Each wing of a 5.3 kg drone has one control surface behind a hinge line swept back 19.3°, in an opening 612 mm long whose ends follow the airflow; a fixed spar face lies 0.6 mm ahead of the hinge line, the wing is about 10 mm thick there, and the surface must carry its shape on to a trailing edge 41.5 mm behind the line. It swings 22° each way on three hinge pegs of 3 mm, 13 mm long, at 45, 310 and 575 mm along the line from a point 5.3 mm inboard of the opening's inner end, and is driven by a horn with a 3 mm peg at 121 mm from the same point, 15 mm behind the line. Air at 25 m/s loads it with about 10 N, and 200 are needed a year.

The section is the same along the whole length, so a sawn strip will do, and solid wood is stiff enough in twist to be driven from a horn near one end. I choose cedar: at about 230 mm² of section and 609 mm of length it weighs some 50 g. It is painted against damp.

The strip is 10 mm thick at its shoulder, 2.7 mm behind the hinge line, and tapers to a 1.2 mm trailing edge, which still survives handling. Ahead of the shoulder both faces are bevelled. At 22° the shoulder comes to 0.6 mm behind the hinge line, so it clears the spar face by 1.2 mm.

The ends are sawn along the airflow and leave between 1.5 and 2 mm in the opening. Holes of 3.1 mm take the hinge pegs from the front and the horn's peg through the thickness, all with room for glue.

CAD program (build123d, mm):

```python
"""Elevon."""

import math
from build123d import *

WING_ROWS = [(0, 454, 38, 26, 20), (285, 289, 21, 15, 10), (868, -47, -183, 8.5, 6)]
KINK_X = WING_ROWS[1][0]
WING_SPAN = WING_ROWS[2][0]
ELEVON_X = (291.5, 866)
ELEVON_SWEEP = math.degrees(math.atan2(WING_ROWS[1][2] - WING_ROWS[2][2], WING_SPAN - KINK_X))
ELEVON_SECTION = [(-0.5, 0.6), (-2.7, 5), (-41.5, 0.6)]  # nose, shoulder, trailing edge: place and half thickness
HINGE_AT = (45, 310, 575)
HINGE_LONG = 13
HINGE_HOLE = 3.1
SERVO_AT = (118, 72)
ARM_Z = (3, 5.5)
HORN_T, HORN_PEG = 5, -15
LOW = (Align.CENTER, Align.CENTER, Align.MIN)
CUT = Mode.SUBTRACT


def sin(angle):
    return math.sin(math.radians(angle))


def cos(angle):
    return math.cos(math.radians(angle))


def facing(origin, out, across=None):
    """A place whose z axis points out."""
    return Plane(origin, x_dir=across, z_dir=out).location


LINK_X = SERVO_AT[0] + ARM_Z[1]  # the pushrod lies against this plane


def rod(d, start, end, mode=Mode.ADD):
    """A round pin, or with CUT a hole, from one point to another."""
    run = Vector(end) - Vector(start)
    with Locations(facing(start, run)):
        Cylinder(d / 2, run.length, align=LOW, mode=mode)


def rounded(corners):
    """A flat outline through corners (x, y) or (x, y, radius)."""
    with BuildSketch() as outline:
        Polygon(*[c[:2] for c in corners], align=None)
        for x, y, *radius in corners:
            if radius:
                fillet(outline.vertices().sort_by_distance((x, y, 0))[0], radius[0])
    face = outline.sketch.face()
    return face if face.normal_at().Z > 0 else -face


def along_hinge(x, ahead=0):
    """How far along the hinge a line that runs so far ahead of it crosses station x."""
    return (x - KINK_X - ahead * sin(ELEVON_SWEEP)) / cos(ELEVON_SWEEP)


def elevon_section():
    return [*((half, y) for y, half in ELEVON_SECTION), *((-half, y) for y, half in ELEVON_SECTION[::-1])]


def strip(section, xs):
    """A strip along the hinge (its own z), sawn off along the airflow at both stations."""
    with BuildPart() as part:
        with BuildSketch(Plane.XY.offset(-30)):
            add(rounded(section))
        extrude(amount=along_hinge(xs[1]) + 60)
        for x, keep in zip(xs, (Keep.TOP, Keep.BOTTOM)):
            split(bisect_by=Plane((0, 0, along_hinge(x)), z_dir=(0, sin(ELEVON_SWEEP), cos(ELEVON_SWEEP))), keep=keep)
    return part.part


with BuildPart() as elevon:
    add(strip(elevon_section(), ELEVON_X))
    for at in HINGE_AT:
        rod(HINGE_HOLE, (0, 1, at), (0, -HINGE_LONG - 1, at), CUT)
    rod(HINGE_HOLE, (-10, HORN_PEG, LINK_X - HORN_T / 2), (10, HORN_PEG, LINK_X - HORN_T / 2), CUT)

result = elevon.part
```
